This piece joins the left post of a bench machine's bridge to its welded base; 150 are needed a year. Measure outward from the ends of the base's cross tubes, down from the underside of the shell's 2 mm flange, on which the post stands, and back from the front of the post's cover, which lies 2.5 mm ahead of the post's own front edge.

Four 30 mm square tubes end at 0 outward, 18 to 48 down, centred at -378, -158, 50 and 172 back. The post's foot has M8 threads 27 outward, at 11.5, 37.5, 63.5 and 89.5 back, and one in its rib, 42.5 outward and 21.5 back. Two 4 mm dowels sit 27 outward, at 24.5 and 76.5 back. A flat row of cables, 37 x 6 mm with 9 x 12 mm plugs, rises through a duct 35 to 52 outward and 40 to 97 back. The shell's wall stands 52 outward. The post brings 85 N sideways, 317 mm above the flange's underside.

One leg has to lie under the post and the other has to meet the tube ends, so this is a length of 50 x 50 x 4 mm steel angle, sawn and welded in.

The upright leg reaches 50 mm down and so covers the tubes, which end at 48. The flat leg takes the row of bolts, the rib's bolt and the cable slot, and stops 2 mm short of the shell. At 630 mm long it runs past all four tubes.

The 9 mm bolt holes leave room to set the post. Its place comes from two 3.98 mm holes that hold the dowels by a press fit. They are reamed after welding, since welding would pull them out of line.

The slot is 11 x 50 mm, so the plugs still pass once its edge is lined. It leaves a 3 mm strip at the outer edge, which carries none of the bolts.

The part in CadQuery (millimetres):

```python
"""Left angle."""

import cadquery as cq

CLEAR = {3: 3.4, 4: 4.5, 5: 5.5, 6: 6.6, 8: 9}
DOWEL_TIGHT = 3.98


def both(half, about=0):
    return (about - half, about + half)


def row(count, pitch, about=0):
    return [about + pitch * (k - (count - 1) / 2) for k in range(count)]


ANGLE, ANGLE_WALL, ANGLE_X, ANGLE_Y = 50, 4, 341, (175, 805)
POST_X = 360
POST_Y = 578
POST_T = 16
POST_BOLT_Y = row(4, 26, 50.5)
POST_DOWEL_Y = both(26, 50.5)
RIB = (15, 35, 240)
RIB_Y = 21.5
DUCT_X = 382.5
DUCT_Y = 648
DUCT_SLOT = (11, 50)

hand = -1

post_x = hand * (POST_X + POST_T / 2 - ANGLE_X)
rib_x = hand * (POST_X + POST_T + RIB[0] / 2 - ANGLE_X)

# Under a post and its rib.
post_bolts = [(post_x, y) for y in POST_BOLT_Y] + [(rib_x, RIB_Y)]
post_dowels = [(post_x, y) for y in POST_DOWEL_Y]

section = [(0, 0), (ANGLE, 0), (ANGLE, -ANGLE_WALL), (ANGLE_WALL, -ANGLE_WALL), (ANGLE_WALL, -ANGLE), (0, -ANGLE)]

angle = (
    cq.Workplane("XZ")
    .workplane(offset=POST_Y - ANGLE_Y[0])
    .polyline([(hand * x, z) for x, z in section])
    .close()
    .extrude(ANGLE_Y[0] - ANGLE_Y[1])
    .copyWorkplane(cq.Workplane("XY"))
    .pushPoints(post_bolts)
    .circle(CLEAR[8] / 2)
    .cutBlind(-ANGLE_WALL)
    .copyWorkplane(cq.Workplane("XY"))
    .pushPoints(post_dowels)
    .circle(DOWEL_TIGHT / 2)
    .cutBlind(-ANGLE_WALL)
    .copyWorkplane(cq.Workplane("XY"))
    .pushPoints([(hand * (DUCT_X - ANGLE_X), DUCT_Y - POST_Y)])
    .slot2D(DUCT_SLOT[1], DUCT_SLOT[0], 90)
    .cutBlind(-ANGLE_WALL)
)

result = angle
```
